In a pneumatic gripper, this part turns the piston's 10 mm stroke into 4 mm at each of two opposed jaws, pulling them shut and pushing them open. Take the tip that faces the jaws as zero, with the jaws closed. Each jaw has a T-slot that leans outward by 0.4 mm per mm of height: at zero its lips lie 4.1 to 7.34 mm from the axis with a 4.8 mm mouth, and the room behind them is 8.4 mm wide and ends at 10.66 mm. The housing gives a 6 mm wide cross slot, 35.4 mm long, square to the jaw travel, a well round the axis, 14 mm wide and 16 mm along the jaw travel, and a 12 mm bore from 6.5 to 18.5 mm, with an 11.5 x 2 O-ring in its wall at 12.5 to 15.1 mm that seals on this part. The piston's hub face is at 28.5 mm, with a 12 mm socket 8.5 mm deep and an M6 screw. Pull is up to 1.9 kN on one jaw, when a one-sided grip also pushes 1.9 kN sideways; the guides are greased. Yearly need: 800.

The hooks slide under load on every stroke, so the part is 16MnCr5, case hardened. The rod is turned from bar, the head is milled from both sides, and rod, ears and hooks are ground after hardening.

The head is 6 mm high. On each side a 3.6 mm web carries a hook 8 mm wide, with both faces at 21.8°. The web sees 1,900 / (3.6 × 6) = 88 MPa in tension, to which bending adds, so 0.5 mm radii ease its roots. The hooks have 0.06 mm of play on each face, and their outer corners are cut back to lead them into the jaws.

Two ears, 5.95 mm wide and 31 mm across, run in the cross slot and take the sideways push, so that the rod needn't.

The rod is 11.95 mm thick, with a relief at its foot for the grinding wheel and a taper that spares the seal. It ends 37 mm from the tip, at the bottom of the piston's socket, with a deep M6 thread.

CAD program (CadQuery, mm):

```python
"""Wedge, with its tip at zero and Z towards the piston.

Heights named ..._Z are measured from the housing's jaw face, which lies 11.5 below the tip with the jaws closed.
"""

import math
import cadquery as cq

DRILL_ANGLE = 140
JAW_STROKE = 4
PISTON_STROKE = 10
SLOPE = JAW_STROKE / PISTON_STROKE
GUIDE_PLAY = 0.05  # of jaws, wedge and rod in the coated housing; any jaw fits any housing
CROSS_SLOT_W = 6
FLOOR_Z = 30
ROD_BORE_D = 12
PISTON_Z = FLOOR_Z + PISTON_STROKE
PILOT_DEPTH = 8.5
PLATE_RECESS = 1.2
STEP_Z = PLATE_RECESS + 0.3
WEDGE_Z = STEP_Z + PISTON_STROKE
HEAD_H, HEAD_W, HOOK_W, WEB_W, WEB_R = 6, 12.6, 8, 3.6, 0.5
EAR_D, EAR_W = 31, CROSS_SLOT_W - GUIDE_PLAY
CORE_Y, HOOK_IN_Y, HOOK_OUT_Y = 3.8, 7.4, 10.6  # the three slopes where they meet the tip
HOOK_END_Y = 12.7  # the hook's corner is cut back to lead it into the jaw
ROD_D, ROD_LEAD = ROD_BORE_D - GUIDE_PLAY, (0.4, 1)
ROD_RELIEF_D, ROD_RELIEF_W = 11.5, 1.5
ROD_THREAD = (5, 23, 6, 21, 6.4)  # M6: drill, depth, size, length, mouth
WEDGE_H = PISTON_Z + PILOT_DEPTH - WEDGE_Z


def drill_point(d):
    return d / 2 / math.tan(math.radians(DRILL_ANGLE / 2))


def revolved(corners, z=0):
    """A round shape about Z, from the (radius, z) corners of half its section."""
    return cq.Workplane("XZ", origin=(0, 0, z)).polyline(corners).close().revolve(360, (0, 0, 0), (0, 1, 0))


def wedge_block(y, width):
    """The wedge's head out to the slope that meets the tip at y, on both sides of the axis."""
    rise = SLOPE * HEAD_H
    return (
        cq.Workplane("YZ")
        .polyline([(-y, 0), (y, 0), (y + rise, HEAD_H), (-y - rise, HEAD_H)])
        .close()
        .extrude(width / 2, both=True)
    )


# Head: the core, and a web with a T-shaped hook on each side
hooks = wedge_block(HOOK_OUT_Y, HOOK_W).cut(wedge_block(HOOK_IN_Y, HOOK_W))
wedge = (
    wedge_block(CORE_Y, HEAD_W)
    .union(wedge_block(HOOK_IN_Y, WEB_W))
    .union(hooks)
    .edges()
    .filter(lambda e: math.isclose(abs(e.Center().x), WEB_W / 2, abs_tol=1e-6) and e.Length() > HEAD_H)
    .fillet(WEB_R)
    .intersect(cq.Workplane().box(HEAD_W, 2 * HOOK_END_Y, HEAD_H, centered=(True, True, False)))
)

# Ears, which run in the housing's cross slot
ears = (
    cq.Workplane()
    .circle(EAR_D / 2)
    .extrude(HEAD_H)
    .intersect(cq.Workplane().box(2 * EAR_D, EAR_W, HEAD_H, centered=(True, True, False)))
)
wedge = (
    wedge.union(ears)
    .edges("|Z")
    .filter(lambda e: math.isclose(abs(e.Center().x), HEAD_W / 2, abs_tol=1e-6))
    .fillet(WEB_R)
)

# Rod, with a grinding relief and a lead-in for its seal
rod, relief = ROD_D / 2, ROD_RELIEF_D / 2
wedge = wedge.union(revolved([
    (0, HEAD_H), (relief, HEAD_H), (relief, HEAD_H + ROD_RELIEF_W), (rod, HEAD_H + ROD_RELIEF_W),
    (rod, WEDGE_H - ROD_LEAD[1]), (rod - ROD_LEAD[0], WEDGE_H), (0, WEDGE_H),
]))
drill, depth, size, length, mouth = ROD_THREAD
wedge = wedge.cut(revolved([
    (0, 0), (mouth / 2, 0), (size / 2, (size - mouth) / 2), (size / 2, -length),
    (drill / 2, -length), (drill / 2, -depth), (0, -depth - drill_point(drill)),
], WEDGE_H))

result = wedge
```
